A parachuted camera aircraft lands on a foam pad under its belly. Two of these parts, 25.5 mm each side of the centre plane, pass the blow from the belly to the battery floor above. With 150 aircraft a year, 300 are needed.

Positions are y from the nose and z from the chord plane, in mm.

- Floor: underside at z −45, 3 thick, with slots 20.2 × 3.2 at y 238 and 299.
- Belly: the inner face lies at about z −62 near y 240 and rises to −55 at y 452.
- Room along y: from 216, behind the launch-hook block, to the bulkhead's face at 452.
- The pad presses from y 250 rearward.
- Two battery straps, 20 wide and 1.5 thick, pass under the floor at y 272 and 326.
- Landing load: 92 J stopped in 15 mm is 6.1 kN on average. The foam pushes harder as it crushes, so the peak is taken as twice that: 12.3 kN, or 6.1 kN on each part.

The load goes straight up through a shallow gap, so a thin plate on edge does the job, with a strip on each side to widen its upper edge. I cut all three by laser from 3 mm birch plywood, which bonds to floor, belly and bulkhead. Their face grain stands upright.

It runs from y 220 to 452. Its lower edge follows the belly with 0.15 mm for adhesive, so the push is spread and no point dents the shell. Two tabs, 20 mm long and 3 mm high, place it in the floor's slots; the long upper edge carries the load.

The straps need notches, 23 mm wide and 2.5 mm deep. Over the pad, less the notches and one tab, 202 − 46 − 20 = 136 mm of edge still bears on the floor, so under the plate alone the peak stress is 6,100/(136 × 3) = 15 MPa. The plate takes that on edge, but the floor takes it on its face, where birch starts to crush at about 7 MPa: an edge of 3 mm is too narrow by half. So a strip 3 thick and 8 high is glued to each side, flush with the upper edge and notched like the plate. The edge is then 9 wide. Beside the floor's window, which runs from y 364 to 440 and reaches 23 from the centre plane, only 7 of these bear, so the stress comes down to 6,100/(136 × 7) = 6.4 MPa at most, just under the limit. The outer strip hands 3/7 of the load there to the plate through 8 mm of glued height: 6,100/136 × 3/7 / 8 = 2.4 MPa of shear. It runs along the face grain, where birch holds several times as much. The plate is at most about 17 mm high, which keeps it from buckling.

The model, in CadQuery:

```python
"""Keel."""

import math
import cadquery as cq

FRAME_DEPTH = 1.25
POD = (  # y, half width, height above and below the chord
    (40, 62, 36, 52), (106, 72, 45, 58), (145, 77, 51, 61), (240, 85, 60, 64), (322, 86, 63, 63), (415, 83, 64, 59), (508, 77, 61, 53),
    (590, 69, 57, 46), (672, 59, 51, 39), (740, 48, 45, 33), (812, 33, 36, 26), (890, 20, 27, 19))
SHOULDER = 3.2  # fullness of the pod's section
PLY = 3
MIDDLE_Y = 452
FLOOR_Z = -42
TAB = 20
KEEL_X, KEEL_Y, KEEL_TABS = 25.5, 220, (238, 299)
STRIP_H = 8  # height of the strips that widen the upper edge
STRAP_Y, STRAP_W, STRAP_T = (272, 326), 20, 1.5  # y of each battery strap, width, thickness


def slopes(rows):
    """Slopes at the rows of the natural cubic spline through each column."""
    steps = [b[0] - a[0] for a, b in zip(rows, rows[1:])]
    left, right = [0, *(1 / h for h in steps)], [*(1 / h for h in steps), 0]
    columns = []
    for values in list(zip(*rows))[1:]:
        rise = [0, *(3 * (b - a) / h ** 2 for a, b, h in zip(values, values[1:], steps)), 0]
        found = [0.0] * (len(rows) + 1)
        for _ in range(40):
            for k in range(len(rows)):
                found[k] = (rise[k] + rise[k + 1] - left[k] * found[k - 1] - right[k] * found[k + 1]) / (2 * (left[k] + right[k]))
        columns.append(found)
    return list(zip(*columns))


POD_SLOPES = slopes(POD)


def row(s):
    """The pod table's values at s."""
    k = min(max(sum(r[0] < s for r in POD) - 1, 0), len(POD) - 2)
    h = POD[k + 1][0] - POD[k][0]
    t = (s - POD[k][0]) / h
    return [(1 + 2 * t) * (1 - t) ** 2 * a + t * (1 - t) ** 2 * h * p + t * t * (3 - 2 * t) * b + t * t * (t - 1) * h * q
            for a, b, p, q in zip(POD[k][1:], POD[k + 1][1:], *POD_SLOPES[k:k + 2])]


def square(x, y):
    """The squared height of the pod's belly below the chord."""
    half, _, bottom = row(y)
    return bottom ** 2 * (1 - (x / half) ** SHOULDER)


def height(x, y):
    return math.sqrt(max(square(x, y), 0))


def lean(x, y):
    """The skin's outward normal in plan, not scaled."""
    d = 0.01
    return (square(x - d, y) - square(x + d, y)) / (2 * d), (square(x, y - d) - square(x, y + d)) / (2 * d)


def under(x, y, depth):
    """The height of the face that lies depth under the skin."""
    nx, ny = lean(x, y)
    run = depth / (math.hypot(nx, ny) or 1)
    turns = [k * math.pi / 24 for k in range(12)]
    return min(height(x + nx * run * math.sin(a), y + ny * run * math.sin(a)) - depth * math.cos(a) for a in turns)


def steps(a, b, count):
    return [a + (b - a) * k / count for k in range(count + 1)]


def crowded(a, b, count):
    """Steps from a to b that close up toward both ends."""
    first, last = math.cos(0.03), math.cos(0.96 * math.pi)
    return [a + (b - a) * (first - math.cos(t)) / (first - last) for t in steps(0.03, 0.96 * math.pi, count)]


def room(x, thick, depth, y):
    """For a rib at x: how far it may reach down at y."""
    return min(under(x + s * thick / 2, y, depth) for s in (-1, 1))


def make_keel():
    """It leads the landing pad's push through the belly into the floor.

    It is drawn flat: x here is y from the nose, y here is z from the chord plane, and z = 0 is the middle of its thickness."""
    top = FLOOR_Z - PLY
    lower = [(y, -room(KEEL_X, PLY, FRAME_DEPTH, y)) for y in crowded(KEEL_Y, MIDDLE_Y, 30)]
    plate = (
        cq.Workplane("XY")
        .spline(lower, parameters=list(range(len(lower))))
        .lineTo(MIDDLE_Y, top)
        .lineTo(KEEL_Y, top)
        .close()
        .extrude(PLY / 2)
        .pushPoints([(y, top + PLY / 2) for y in KEEL_TABS])
        .rect(TAB, PLY)
        .extrude(PLY / 2)
        .mirror("XY", union=True)
    )
    # a strip is glued to each side, so that the floor isn't crushed
    strips = (
        cq.Workplane("XY")
        .box(MIDDLE_Y - KEEL_Y, STRIP_H, 3 * PLY)
        .translate(((KEEL_Y + MIDDLE_Y) / 2, top - STRIP_H / 2, 0))
    )
    # notches through plate and strips
    notches = (
        cq.Workplane("XY")
        .pushPoints([(y, top) for y in STRAP_Y])
        .box(STRAP_W + 3, 2 * STRAP_T + 2, 4 * PLY)
    )
    return plate.union(strips).cut(notches)


result = make_keel()
```
